- Blue ornamental ridge over the clear dome of a toy robot's head, running from front to back.
- Datum: centre of the dome's sphere; z up, y rearward.
- Dome: 26.4 mm outside radius, 1.5 mm wall. Coloured lamps shine through it, so little of it may be covered.
- In front, a white tab of the head stands against the dome. Its top is at z 6.9 and 7.4 mm wide, and the ridge should seem to grow out of it.
- At the back, the head's rim is at z 2.4.
- Inside, the dome is free above z 10.
- It must stay on when a child grips the head.
- One a toy, 100,000 a year.

A narrow band keeps most of the dome clear for the lamps: about 4 mm wide at the top and 1.5 mm high. Its underside follows the dome's sphere with 0.03 mm to spare, room for a thin film of cement.

The front foot ends 0.1 mm above the white tab and flares at 25 degrees to about 6 mm, so it leads into the tab's 7.4 mm top. The rear end stops 0.3 mm above the rim.

Cement alone would let the band slide while it sets. Two 1.8 mm pegs, 11 mm before and behind the centre, pass through the dome and locate it. Both point straight down, so the piece leaves a simple two-part mould.

ABS is injection moulded, then lacquered blue before it meets the clear dome. The underside and the pegs are masked from the lacquer, so that the cement keeps its 0.03 mm and grips bare ABS.

The part in CadQuery (millimetres):

```python
"""Crest. The rib over the dome, from the brow to the back of the rim. z = 0 is the rim, 2.4 above the centre of the dome's sphere."""

import math
import cadquery as cq

DRAFT = 0.7
FIT = 0.1  # play a side between mouldings
PEG_D = 1.8
DOME_R = 26.4
DOME_Z = -2.4
BROW_H = 4.5
CREST_W, CREST_H, CREST_FOOT_H, CREST_FLARE = 4.4, 1.5, 1.8, 25
CREST_PEGS_Y = (-11.0, 11.0)


def tan(angle):
    return math.tan(math.radians(angle))


def block(x, y, z, draft=DRAFT):
    """A rib between pairs of coordinates. z runs from tip to root, and x and y are those of the tip."""
    tip, root = z
    g = (tip - root) * tan(draft)
    return (
        cq.Workplane("XY", origin=((x[0] + x[1]) / 2, (y[0] + y[1]) / 2, root))
        .rect(x[1] - x[0] + 2 * g, y[1] - y[0] + 2 * g)
        .extrude(tip - root, taper=draft)
    )


def ball(r, centre):
    return cq.Workplane("XY").sphere(r).rotate((0, 0, 0), (0, 0, 1), 90).translate(centre)


DOME_CENTRE = (0, 0, DOME_Z)

half = CREST_W / 2
brow = cq.Workplane("XY").box(10, 35, BROW_H + FIT + 1, centered=False).translate((-5, -35, -1))

crest = (
    block((0.2 - half, half - 0.2), (-35, 35), (DOME_R, 0.3))
    .union(block((-half, half), (-35, -20), (BROW_H + CREST_FOOT_H, BROW_H), draft=CREST_FLARE))  # its foot flares into the brow
    .intersect(ball(DOME_R + CREST_H, DOME_CENTRE))
    .cut(ball(DOME_R + 0.03, DOME_CENTRE))
    .cut(brow)
)
for y in CREST_PEGS_Y:
    top = DOME_Z + math.sqrt(DOME_R**2 - y * y)
    crest = crest.union(cq.Workplane("XY", origin=(0, y, top - 2.6)).circle(PEG_D / 2).extrude(2.6 + 0.8))

result = crest
```
